- Lets a pull bar turn in the user's hands while the cable pulls on it.
- Datum: the bar's axis, at the middle of the sleeve.
- Bar: 26 mm steel with a powder coat of 80 µm. One type is bent to a 300 mm radius, and the finished part must slide past that bend.
- Collars on the bar, 39 mm across, leave 42 mm between them.
- Eye: a 5 mm steel plate, to be welded on at mid-length. Its edge is cut to a 19.5 mm radius about the axis.
- Load: 1,450 N through the eye.
- Slow turning, a few hundred times a day. It can be oiled but not taken apart.
- Yearly number: 4,000, two for each machine.

A plain steel sleeve is enough for slow turning: 1,450 / (26 × 40) = 1.4 MPa on the bar. It is sawn from thick S235 tube and turned to 39 mm across, to suit the eye and the collars. At 40 mm long it has 1 mm of play at each end.

The bore is a compromise. A tight one runs better, but the coated bar measures 26.16 mm, and the bend adds 40² / (8 × 287) = 0.7 mm. The sleeve needs 26.86 mm to pass, so I choose 27.5 mm.

Welding the eye pulls the tube out of round, so the bore is drilled to size afterwards. It stays bare when the rest is powder-coated. The remaining wall of 5.75 mm sees about 35 MPa if the pull spreads over the length.

A 4 mm oil hole at mid-length sits a quarter turn from the eye, clear of its weld.

The part in CadQuery (millimetres):

```python
"""Swivel. The bar's axis is Z; the origin is at one end of the sleeve, so the brief's datum is at z = 20."""

import cadquery as cq

SWIVEL_D = 39
SWIVEL_LENGTH = 40
OIL_HOLE = 4
SWIVEL_BORE = 27.5  # masked and oiled; the finished swivel slides over the knee of the coated lat bar

tube = (
    cq.Workplane("XY")
    .circle(SWIVEL_D / 2)
    .circle(SWIVEL_BORE / 2)
    .extrude(SWIVEL_LENGTH)
)

# The oil hole goes through the front wall only
oil_hole = (
    cq.Workplane("XZ")
    .center(0, SWIVEL_LENGTH / 2)
    .circle(OIL_HOLE / 2)
    .extrude(SWIVEL_D)
)

result = tube.cut(oil_hole)
```
